A hand pump for rinse water needs an intake and an outlet valve, and there is space for both only in the flat joint between the pump's floor and a cap screwed down on it. Origin: the floor's centre.

Stop ribs leave a 55.2 mm circle on the floor. The intake port, 7.5 mm, comes up through the floor at x = 10, and the cap has a 17 mm pocket above it. The outlet port, also 7.5 mm, comes down through the cap at x = -10, over a 17 mm chamber in the floor. Four 7 mm spacers on the cap stand at (-10, ±18) and (14, ±15.5). They hold the cap's sealing lands 1.5 mm above the floor, round the ports and the spacers, and the joint there must be tight as well.

The valves see about 0.4 bar, open and shut some 10,000 times, and lie in water with additives at 0 to 60 °C. 50,000 pumps a year.

Both valves and the joint's seal can be one flat piece of rubber. EPDM stands water and additives and stays supple near freezing. A 2 mm sheet in the 1.5 mm gap is squeezed by 0.5 mm, which seals round ports and spacers.

Each valve is a tongue cut free in a 17 mm hole: a disc 11 mm across on a neck 3.5 mm wide. The disc overlaps its 7.5 mm port by 1.75 mm all round. At 0.4 bar the port's 44 mm² loads it with only 1.8 N, so 2 mm of rubber doesn't get pushed through. The intake's tongue can only lift into the cap's pocket, and the outlet's can only drop into the chamber, so two identical tongues work in opposite directions.

The piece is cut from sheet on a steel-rule die, which is cheap and needs no rubber mould. For that, the webs between holes and edge are kept at about 3 mm or more. The outside is 55 mm, and the spacer holes are 7.2 mm.

The model, in OpenSCAD:

```openscad
// Flapper. Both check valves: two tongues in one rubber disc.

$fn = 96;

PORT_X = 10;
CHAMBER_D = 17;
PUMP_SCREWS = [[-10, -18], [-10, 18], [14, -15.5], [14, 15.5]]; // uneven, so that the cap fits one way; the flapper also fits turned over, and works the same
FLAPPER_D = 55;
FLAP_T = 2;
SPACER_D = 7;

neck = CHAMBER_D / 2 + 1;

module tongue() {
    translate([-3.5 / 2, 0])
        square([3.5, neck]);
    circle(r = CHAMBER_D / 2 - 3);
}

module disc() {
    linear_extrude(FLAP_T)
        difference() {
            circle(d = FLAPPER_D);
            for (x = [-PORT_X, PORT_X])
                translate([x, 0])
                    difference() {
                        circle(d = CHAMBER_D);
                        tongue();
                    }
            for (p = PUMP_SCREWS)
                translate(p)
                    circle(r = SPACER_D / 2 + 0.1);
        }
}

disc();
```
